- End-of-stroke buffer on the sliding plate of a telescopic arm.
- It sits on two 5 mm steel pins that stand 7 mm out of the plate, 9 mm apart, one above the other.
- The steel block that strikes it arrives level with the pins. It is 25 mm wide and ends 4.15 mm off the plate; a rib along its middle, 12 mm wide, ends 2.15 mm off the plate. Contact must begin 28 mm from the pins' line.
- A flat belt runs 8 mm off the plate, right over the buffer, and must not touch it.
- Duty: a run into the end at 0.5 m/s, estimated at 7 J. It must stop within about 10 mm.
- It should push on by hand and stay on without other parts.
- 2,400 a year.

Polyurethane of 92 Shore A takes repeated knocks and springs back, and 2,400 a year pay for a simple mould. The shape is a flat block, 36 × 18 × 5.5 mm, with 1 mm corners. At 5.5 mm thick it ends 1.5 mm below the pins' ends and, at rest, stays 2.5 mm under the belt.

Its nose reaches 28 mm from the pins. Between the holes and the nose lie 25.6 mm of material, so a 10 mm stop squashes it by about 40 %. Whether it holds 7 J within that is to be tested.

It needs that room in such a stop. Polyurethane keeps its volume, so a nose squashed by 40 % grows 1/√0.6 = 1.29 times as thick: 5.5 mm swells to 7.1 mm, 0.9 mm under the belt. A 7 mm block, level with the pins, would swell to 9 mm, where the belt leaves 8. The thinner block has a fifth less material for the 7 J. The steel block, which passes over the part of the nose next to the plate, meets only 12 × 3.35 + 6 × 1.35 = 48 mm² of its end instead of 75, over a third less, and may bite in deeper. So thin a nose may also arch up toward the belt. The test is therefore to be run with the real steel block and the belt in place. Behind the pins 8 mm is enough, since nothing strikes there.

Both holes are 4.7 mm for 5 mm pins, so the buffer grips by itself. Two pins also stop it from turning when it is hit off-centre. The holes run straight through, so plain core pins form them.

CAD program (OpenSCAD, mm):

```openscad
// Arm buffer.

$fn = 96;

middle_s = 8;
arm_buffer_nose = 28;  // from its two pins
arm_buffer_tail = 8;
arm_buffer_w = 18;
arm_buffer_r = 1;
arm_buffer_grip = 0.3;  // its holes are so much under size
stop_pin = 5;
stop_pin_l = 22;
stop_pin_offs = [-4.5, 4.5];  // a pair of pins carries a buffer on each face of the stage
arm_buffer_s = (stop_pin_l - middle_s) / 2 - 1.5;  // so much below the pins' ends, as a squashed nose swells toward the belt

module buffer() {
    linear_extrude(arm_buffer_s)
        difference() {
            translate([-arm_buffer_tail, -arm_buffer_w / 2])
                offset(r = arm_buffer_r)
                    offset(delta = -arm_buffer_r)
                        square([arm_buffer_tail + arm_buffer_nose, arm_buffer_w]);
            for (off = stop_pin_offs)
                translate([0, off])
                    circle(d = stop_pin - arm_buffer_grip);
        }
}

buffer();
```
